The status of a motor has to be seen from all four sides, through a ring between its aluminium frame and cover. LEDs stand inside, at the rim of a 48 mm square board whose rear face is at 7.8 mm. Heights are from the frame's front joint.

- Frame: sealing face at 6 mm, outer edge at 7.05 mm at the corners and 8.65 mm at mid-side.
- Cover: sealing face at 12.4 mm, outer edge at 8.95 and 11.35 mm.
- Both edges change height between 12 and 20 mm from mid-side.
- Frame and cover locate the ring in a square recess, 57 mm across with 14.5 mm corners.
- Metal stops 4.7 mm across pass through on a 53 mm square and carry all screw force.
- One O-ring of 1 mm cord on each face, IP65.
- Outside flush with a 60 mm square with 3.2 mm corners; up to 90 °C.

The ring has to pass light, hide the single LEDs and survive 90 °C. Diffusing polycarbonate does so, but it would creep if clamped. I therefore let it float: 0.15 mm of play to each metal edge, and 5 mm holes round the 4.7 mm stops.

An inner ring, 56.8 mm across, locates it with 0.1 mm a side. Over 70 K, polycarbonate outgrows aluminium by 56.8 x 42e-6 x 70 = 0.17 mm, less than the 0.2 mm in all. On each face the inner ring has a step 1.4 mm wide; the O-ring lies round it in a gap of 0.75 mm, squeezed by 25% when the ring is centred.

The visible strip is 1.6 mm high at the corners and 2.4 mm at mid-side. Both waved edges touch one plane at 8.8 mm, so the mould parts flat there, and the inner ring drafts away from it both ways.

The model, in CadQuery:

```python
"""Light band."""

import cadquery as cq

SIDE = 60  # square, over the corners
REAR_CORNER_R = 3.2  # frame, band and cover
SEAL_DEPTH = 0.75  # of every gland: squeezes the cord by 25%
BAND_FRONT = (7.2, 8.8)  # edge at the corners, and in the middle of each side
BAND_REAR = (8.8, 11.2)
BAND_WAVE = (12, 20)  # the edges swing over between these distances from the middle
BAND_PLAY = 0.15  # to frame and cover: it floats between its O-rings, and no screw loads it
STOP_D = 4.7  # four bosses of the frame reach through the band, and the cover is screwed down on them
STOP_PLAY = 0.3
TONGUE = (6, 12.4)  # lands of frame and cover; the band's inner ring lies between them and locates both
TONGUE_HALF = 28.4
ROOM_HALF = 25.6  # room for the boards
ROOM_STRAIGHT = 14  # half the straight part of each side of room and tongue
BAND_SEAL_STEP = 1.4
COVER_SCREW_PITCH = 53


def square(side, radius, z):
    sketch = cq.Sketch().rect(side, side).vertices().fillet(radius).reset()
    return sketch.moved(cq.Location(cq.Vector(0, 0, z)))


def room_square(half, z):
    """An outline parallel to the room for the boards."""
    return square(2 * half, half - ROOM_STRAIGHT, z)


def wave(plane, heights, between, to):
    """All from an edge that swings between two heights (at the corners, in the middle) to the level `to`, seen from the side."""
    (corner, middle), (inner, outer) = heights, between
    halfway = ((inner + outer) / 2, (corner + middle) / 2)
    return (
        cq.Workplane(plane)
        .moveTo(-SIDE, to)
        .lineTo(-SIDE, corner)
        .lineTo(-outer, corner)
        .tangentArcPoint((-halfway[0], halfway[1]), relative=False)
        .tangentArcPoint((-inner, middle), relative=False)
        .lineTo(inner, middle)
        .tangentArcPoint(halfway, relative=False)
        .tangentArcPoint((outer, corner), relative=False)
        .lineTo(SIDE, corner)
        .lineTo(SIDE, to)
        .close()
    )


def waved_block(heights, between, to):
    """The same edge on all four sides of the body."""
    along_y, along_x = (
        wave(plane, heights, between, to).extrude(SIDE, both=True) for plane in ("XZ", "YZ")
    )
    return along_y.union(along_x)


BAND_PARTING = BAND_REAR[0]


def make_light_band():
    band = (
        cq.Workplane("XY")
        .placeSketch(square(SIDE, REAR_CORNER_R, TONGUE[0]))
        .extrude(TONGUE[1] - TONGUE[0])
        .intersect(waved_block(BAND_REAR, BAND_WAVE, -9))
        .cut(waved_block(BAND_FRONT, BAND_WAVE, -9))
    )
    for end, way in zip(TONGUE, (-1, 1)):
        reach = end - BAND_PARTING
        land = (
            cq.Workplane("XY")
            .placeSketch(room_square(TONGUE_HALF, BAND_PARTING))
            .extrude(reach - way * SEAL_DEPTH, taper=1)
        )
        step = (
            cq.Workplane("XY")
            .placeSketch(room_square(TONGUE_HALF - BAND_SEAL_STEP, BAND_PARTING))
            .extrude(reach - way * BAND_PLAY, taper=1)
        )  # the O-ring lies round this step
        band = band.union(land).union(step)
    room = (
        cq.Workplane("XY")
        .placeSketch(
            room_square(ROOM_HALF + 0.05, TONGUE[0]),
            room_square(ROOM_HALF, BAND_PARTING),
            room_square(ROOM_HALF + 0.06, TONGUE[1]),
        )
        .loft(ruled=True)
    )
    stops = (
        cq.Workplane("XY")
        .rarray(COVER_SCREW_PITCH, COVER_SCREW_PITCH, 2, 2)
        .circle((STOP_D + STOP_PLAY) / 2)
        .extrude(2 * TONGUE[1])
    )
    return band.cut(room).cut(stops)


result = make_light_band()
```
